Design the last gear of a toy's wheel drive; it sits fast on the wheel axle. Measure from the face of the axle's 4 mm collar, along the axle.

The gear is pushed against that collar, over a knurled seat 3 mm across. It meshes with a 10-tooth pinion of module 0.5, profile shift +0.3, whose axis is 10.5 mm away and whose teeth run from 0 to 4.65 mm. There a larger gear on the pinion begins, and yours must not touch it. End play can bring the two 0.45 mm closer: 0.15 mm from the axle and 0.3 mm from the pinion. The reduction is 3.2 to 1. The housing leaves a radius of 8.9 mm.

The worst load is a jammed wheel with the motor at its current limit: 0.09 N m on the axle. Normal speed is about 87 rpm, both ways, in grease. Two go into each toy, so we need 400,000 a year.

A ratio of 3.2 on a 10-tooth pinion gives 32 teeth, with a profile shift of -0.3 to keep the 10.5 mm centres. At the 8 mm pitch radius, 0.09 N m is 11 N on the teeth. I use nearly all the width there is: 4.1 mm, which leaves 0.55 mm to the larger gear beside it, and 0.1 mm when the end play has brought the two as close as it can. A width of 4.3 mm would leave 0.35 mm, which is 0.1 mm less than the end play, so the two could rub. The narrower gear raises the stress on a tooth only from 30 to 31 MPa.

Acetal suits the greased mesh and can be moulded with its teeth finished. A solid disc 4.1 mm thick would sink and distort, so the middle is hollowed to a 1.6 mm web between a toothed rim and a hub of full length.

The torque also has to pass the bore, where it amounts to 0.09 N m / 1.5 mm = 60 N. The bore is 2.95 mm, a press fit on the 3 mm knurl, over 3.8 mm. A 0.3 mm lead-in at the collar's end starts it straight. The roots of the teeth are round, so that a jam does not start a crack.

CAD program (CadQuery, mm):

```python
"""Output gear."""

import math
import cadquery as cq

MODULE, SHIFT, BACKLASH = 0.5, 0.3, 0.06
LARGE_TEETH = 32
PRESS = -0.05
AXLE_CHAMFER = 0.3
AXLE_SEAT = 3
LARGE_W = 1.6
OUTPUT_W = 4.1  # clears the pinion's larger gear by 0.1 at full end play; 11 N and 31 MPa on a tooth with the motor stalled at its limit of 0.5 A


def tan(degrees):
    return math.tan(math.radians(degrees))


def spur(teeth, shift, phase=0.0):
    """Involute teeth with round roots; with phase 0 one of them points along +Y."""
    pitch = MODULE * teeth / 2
    base, root, tip = pitch * math.cos(math.radians(20)), pitch + MODULE * (shift - 1), pitch + MODULE * (shift + 1)
    floor = root - MODULE * 0.5

    def involute(r):
        t = math.sqrt(max((r / base) ** 2 - 1, 0))
        return t - math.atan(t)

    def half(r):
        return (MODULE * (math.pi / 2 + 2 * shift * tan(20)) - BACKLASH) / (2 * pitch) + involute(pitch) - involute(r)

    def at(r, a):
        return (-r * math.sin(a), r * math.cos(a))

    middle = (root + tip) / 2
    step = math.tau / teeth
    profile = cq.Workplane("XY").moveTo(*at(root, step * phase - half(root)))
    for k in range(teeth):
        a = step * (k + phase)
        profile = (
            profile
            .threePointArc(at(middle, a - half(middle)), at(tip, a - half(tip)))
            .lineTo(*at(tip, a + half(tip)))
            .threePointArc(at(middle, a + half(middle)), at(root, a + half(root)))
            .threePointArc(at(floor, a + step / 2), at(root, a + step - half(root)))
        )
    return profile.close()


# the recess between the hub and the rim, both with draft
recess = (
    cq.Workplane("XZ")
    .polyline([
        (2.9 - (2.9 - 2.75) * LARGE_W / OUTPUT_W, LARGE_W),
        (11.6 / 2, LARGE_W),
        (11.6 / 2 + (OUTPUT_W - LARGE_W) * tan(2), OUTPUT_W),
        (2.75, OUTPUT_W),
    ])
    .close()
    .revolve(360, (0, 0, 0), (0, 1, 0))
)

result = (
    spur(LARGE_TEETH, -SHIFT, 0.5)
    .extrude(OUTPUT_W)
    .cut(recess)
    .faces("<Z")
    .workplane(origin=(0, 0, 0))
    .hole(AXLE_SEAT + PRESS)
    .faces("<Z")
    .edges(cq.selectors.NearestToPointSelector((0, 0, 0)))
    .chamfer(AXLE_CHAMFER)
)
```
